Design the lift-out pot of a self-watering planter, for a root ball 50 mm across and 45 mm deep, 300 g in all, and a hand that firms the soil with 100 N. It hangs in a round well, measured here from the well's ledge: the bore is 59 mm at the ledge and narrows by 1.25° a side to 61 mm below it, a 56.6 mm hole follows at 63 to 65 mm below, and water stands up to 67 mm below; above the ledge the mouth is 60.6 mm across and 2 mm high, with a relief at left and right that reaches to radius 31.7 and is 15 mm wide at the ledge. A 4 mm felt wick must pass down into the water and back, surplus water must drain, and 50,000 pots are made a year.

A thin, tapered cup is an easy moulding, and ABS gives it a clean white face. The wall follows the well's 1.25° taper with 0.24 mm of play, so the pot frees itself as soon as it is lifted.

A 60 mm rim rests on the ledge, 0.5 mm wide all round. That is about 90 mm², or 1.1 MPa under the 100 N. The underside ends 66.5 mm below the ledge, just clear of the water.

The wall is 1.3 mm and the floor 1.6 mm. As a clamped disc the floor sees 0.75 × 0.045 MPa × (26.5/1.6)² = 9 MPa, which leaves room for the rise at its holes. Eight 3 mm holes drain it. Two 3.6 mm holes, 14 mm apart, pinch the wick.

Two ears, 13 mm wide, rise 2.5 mm over the rim. They give the fingers something to lift by, and they sit in the reliefs, which stop the pot from turning.

The model, in build123d:

```python
"""Inner pot, upright on the z axis. The well's ledge is at z = 91.5 (LEDGE_Z), not at z = 0."""

import math
from build123d import *

RIM_Z = 93.5
POT_BORE = 56
POT_H = 71
POT_RIM_D = 60
POT_RIM_H = 2
POT_WALL = 1.3
POT_FLOOR = 1.6
POT_TAPER = 1.25
POT_HEEL_R = 4
EAR_H = 2.5
EAR_SPAN = 65
EAR_W = 13
EAR_T = 1.3
POT_Z = RIM_Z + EAR_H - POT_H
LEDGE_Z = RIM_Z - POT_RIM_H
POT_DRAIN_D = 3
POT_DRAIN_R = 17
WICK_HOLE_D = 3.6  # squeezes the wick
WICK_X = 7


def tan(degrees):
    return math.tan(math.radians(degrees))


bore, rim, tip, top = POT_BORE / 2, POT_RIM_D / 2, EAR_SPAN / 2, RIM_Z + EAR_H
outer = bore + POT_WALL
with BuildPart() as pot:
    with BuildSketch(Plane.XZ):
        with BuildLine():
            crest = CenterArc((tip - EAR_T / 2, top - EAR_T / 2), EAR_T / 2, -25, 180)
            root = Polyline((bore + 0.6, RIM_Z), (bore + 0.6, LEDGE_Z + 0.5), (rim - 0.2, LEDGE_Z + 0.5))
            TangentArc(crest @ 1, root @ 0, tangent=crest % 1)
            TangentArc(crest @ 0, root @ 1, tangent=-(crest % 0))
        make_face()
    revolve(axis=Axis.Z)
    with BuildSketch(Plane.XY.offset(LEDGE_Z)):
        with GridLocations(EAR_SPAN - EAR_W / 1.5 + 0.4, 0, 2, 1):
            Ellipse(EAR_W / 3, EAR_W / 2)
    extrude(amount=EAR_H + POT_RIM_H, mode=Mode.INTERSECT)
    with BuildSketch(Plane.XZ) as wall:
        heel = (outer - (RIM_Z - POT_Z) * tan(POT_TAPER), POT_Z)
        inner_heel = (bore - (RIM_Z - POT_Z - POT_FLOOR) * tan(POT_TAPER), POT_Z + POT_FLOOR)
        Polygon((0, POT_Z), heel, (outer - POT_RIM_H * tan(POT_TAPER), LEDGE_Z), (rim, LEDGE_Z), (rim, RIM_Z), (bore, RIM_Z), inner_heel, (0, POT_Z + POT_FLOOR), align=None)
        for corner, radius in ((heel, POT_HEEL_R), (inner_heel, POT_HEEL_R - POT_WALL), ((rim, RIM_Z), 0.4), ((bore, RIM_Z), 0.4)):
            fillet(wall.vertices().sort_by_distance((*corner, 0))[0], radius)
    revolve(axis=Axis.Z)
    with BuildSketch(Plane.XY.offset(POT_Z)):
        with PolarLocations(POT_DRAIN_R, 8, start_angle=22.5):
            Circle(POT_DRAIN_D / 2)
        with GridLocations(2 * WICK_X, 0, 2, 1):
            Circle(WICK_HOLE_D / 2)
    extrude(amount=POT_FLOOR, mode=Mode.SUBTRACT)

result = pot.part
```
